The control box of a portable welding carriage hangs on the carriage's back wall. Something has to hold the two apart, because split rubber grommets face each other in the gap where the cables pass. Each grommet stands 2 mm into it, and they need at least 1 mm between them.

Measure from the middle of the four box screws, which sit at 40 mm left and right and 30 mm up and down. They are M4 × 12, pass the box's 1.2 mm back and enter threads in a 6 mm aluminium wall. The grommets, 24 mm across, lie 48 mm to the right and 86.5 mm up. The box's back reaches 68 mm to each side and 71 mm down.

The box weighs 1.3 kg and gets knocked. People carry the machine, so spare the grams. Yearly need: 300.

Two grommets take 4 mm and want 1 mm between them, so the gap must be at least 5 mm. The screws set the other limit. With 6 mm of spacer, 12 − 1.2 − 6 = 4.8 mm of thread still holds in the wall. I choose 6 mm, which leaves the grommets 2 mm.

A single flat frame keeps the screws from pulling the thin box back hollow, and it is one piece to place instead of four loose sleeves. Laser-cut 5052 sheet needs no tool and no further machining.

The outline is 100 × 80 mm, so the holes' centres lie 10 mm from the nearest edge and the grommets stay clear. The window of 64 × 56 mm takes out 57 g and leaves 70 g, with rims 18 mm wide at the sides and 12 mm above and below. The holes are 5.5 mm for M4, so the frame never fights the screws' alignment.

CAD program (build123d, mm):

```python
"""Box spacer."""

from build123d import *

CLEARANCE = {2: 2.4, 3: 3.4, 4: 4.5, 5: 5.5, 6: 6.6, 8: 9}
SPACER_T, SPACER, SPACER_Y = 6, (100, 80), -20
BOX_SCREWS = [(x, y) for x in (-40, 40) for y in (-50, 10)]


def flat_panel(size, t, spots=(), d=3.2):
    with BuildSketch() as outline:
        RectangleRounded(*size, 3)
        if spots:
            with Locations(*spots):
                Circle(d / 2, mode=Mode.SUBTRACT)
    extrude(outline.sketch, t)


with BuildPart() as spacer:
    flat_panel(SPACER, SPACER_T, [(x, y - SPACER_Y) for x, y in BOX_SCREWS], CLEARANCE[5])
    with BuildSketch():
        RectangleRounded(SPACER[0] - 36, SPACER[1] - 24, 8)
    extrude(amount=SPACER_T, mode=Mode.SUBTRACT)

result = spacer.part
```
